At the rear of a motorcycle's brake link, this part joins the rod from the pedal to the master cylinder's pushrod. Datum: the rod's rear tip.

- The rod ends in a spigot 8.9 mm across and 30.5 mm long, behind a 10 mm shoulder. A groove round it, 6.5 mm across the root and 5.6 mm wide, is centred 9.5 mm ahead of the tip.
- The pushrod has an M8 thread with its own locknut. The part must end 25 mm behind the datum and accept at least 12 mm of thread.
- Thrust of 4.3 kN must pass from rod to pushrod without relying on small screws.
- The rider adjusts the link with an ordinary spanner here, which must turn the rod too.
- Spray and road salt; black.
- 4,000 a year, at low cost.

Low cost and light stress point to free-cutting steel, 11SMnPb30, turned from bar and electro-coated black.

The rod's tip pushes on the flat floor of a 9 mm bore, 30 mm deep. The spigot is 0.5 mm longer than that, so the floor takes the thrust and the shoulder stays clear. The two M5 cross screws, 20.5 mm from the open end, only hold the rod in its groove and, by friction on the groove's root, make it turn with the sleeve.

The pushrod's thread is 16 mm deep from the other end, and its tap drill runs 2 mm further. In a 55 mm sleeve that leaves 55 - 30 - 18 = 7 mm of solid metal between the two holes.

The body is 18 mm across, which gives the cross screws a 4.5 mm wall to thread into. It tapers to a 14 mm nose with two flats for a 12 mm spanner. The thinnest ring there, about 94 mm², would see 46 MPa under the whole thrust.

The model, in OpenSCAD:

```openscad
// Sleeve. The origin is the middle of its open front end, 30 mm ahead of the rod's rear tip; Z runs rearward.

$fn = 96;
eps = 0.01;

// metric coarse
PITCH = [[4, 0.7], [5, 0.8], [6, 1], [8, 1.25]];
TAP_DRILL = [[4, 3.3], [5, 4.2], [8, 6.8]];

SLEEVE_D = 18;
SLEEVE_L = 55;
SLEEVE_BODY = 34;
SLEEVE_CONE = 7;
NOSE_D = 14;
NOSE_FLATS = 12;  // for a 12 mm spanner
NOSE_FLATS_L = 10;
SLEEVE_BORE = 9;
SLEEVE_DEPTH = 30;
NOSE_THREAD = 8;  // M8 for the master cylinder's pushrod
NOSE_THREAD_L = 16;
CROSS_AT = 20.5;
CROSS_D = 5;

r = SLEEVE_D / 2;
n = NOSE_D / 2;

// A solid turned about Z from a half section through corners [radius, height].
module turned(corners) {
    rotate_extrude()
        polygon(concat(
            [[0, corners[0][1]]],
            corners,
            [[0, corners[len(corners) - 1][1]]]
        ));
}

function drill_depth(d, depth) = depth + 1.6 * lookup(d, PITCH);

// A blind tapped hole down from the origin, with its deeper tap drill.
module tapped(d, depth) {
    drill = drill_depth(d, depth);
    translate([0, 0, -drill])
        cylinder(d = lookup(d, TAP_DRILL), h = drill + eps);
    translate([0, 0, -depth])
        cylinder(d = d, h = depth + eps);
}

module flats() {
    for (side = [-1, 1])
        translate([side * (NOSE_FLATS + r) / 2 - r / 2, -r, SLEEVE_L - NOSE_FLATS_L])
            cube([r, SLEEVE_D, NOSE_FLATS_L + eps]);
}

module bore() {
    translate([0, 0, -eps])
        cylinder(d = SLEEVE_BORE, h = SLEEVE_DEPTH + eps);
}

module cross() {
    translate([0, 0, CROSS_AT])
        rotate([90, 0, 0])
            cylinder(d = CROSS_D, h = 2 * SLEEVE_D, center = true);
}

difference() {
    turned([
        [r - 0.5, 0],
        [r, 0.5],
        [r, SLEEVE_BODY],
        [n, SLEEVE_BODY + SLEEVE_CONE],
        [n, SLEEVE_L - 0.5],
        [n - 0.5, SLEEVE_L]
    ]);
    flats();
    bore();
    translate([0, 0, SLEEVE_L])
        tapped(NOSE_THREAD, NOSE_THREAD_L);
    cross();
}
```
